- Job: hold apart the inner rings of the two nose bearings in a router spindle, and so set their preload.
- Bearings: angular contact, 25 mm bore, back to back. The flat faces of their inner rings reach from 26.2 to 32.2 mm diameter.
- Shaft: ground journal, 25.002 mm.
- Outer spacer: stands between the outer rings, 7.990 mm long with a 41 mm bore. It does not turn.
- Preload: 140 N as bought, 100 N wanted when mounted and cold. For that the inner rings must stand 0.010 mm further apart than the outer ones, within 0.002 mm.
- A locknut clamps the rings and this part along the shaft.
- Speed 24,000 rpm; the bearings must run true.
- Quantity: 2,000 a year.

The length is what matters: 8.000 mm, 0.010 mm more than the outer spacer. Two microns is too fine to hold by making the two separately, so they are ground to one length in one setting, then the outer one is lapped 0.010 mm shorter and the two are kept as a pair.

It is turned from 100Cr6, hardened to 58 HRC and ground. Hard faces do not bed in under the clamping, which would shift the preload.

The outside is 30 mm. That bears on the inner rings from 26.2 to 30 mm and leaves 5.5 mm to the standing outer spacer. The section is 214 mm², so each kilonewton of clamping shortens it by 1,000 x 8 / (210,000 x 214) = 0.0002 mm, little against the 0.010 mm offset.

The bore is 25.05 mm. It slides over the journal by hand, yet can sit only about 0.025 mm off centre, which keeps the imbalance small.

The part in FreeCAD (millimetres):

```python
"""Inner spacer."""

import FreeCAD as App
import Part
from FreeCAD import Vector

FRONT_BORE = 25
SPACER_L = 8
COLLAR_D = 30
INNER_SPACER = (COLLAR_D, FRONT_BORE + 0.05, SPACER_L)


def ring(d, bore, face):
    outside = Part.makeCylinder(d / 2, face)
    inside = Part.makeCylinder(bore / 2, face)
    return outside.cut(inside)


result = ring(*INNER_SPACER)
Part.show(result)
```
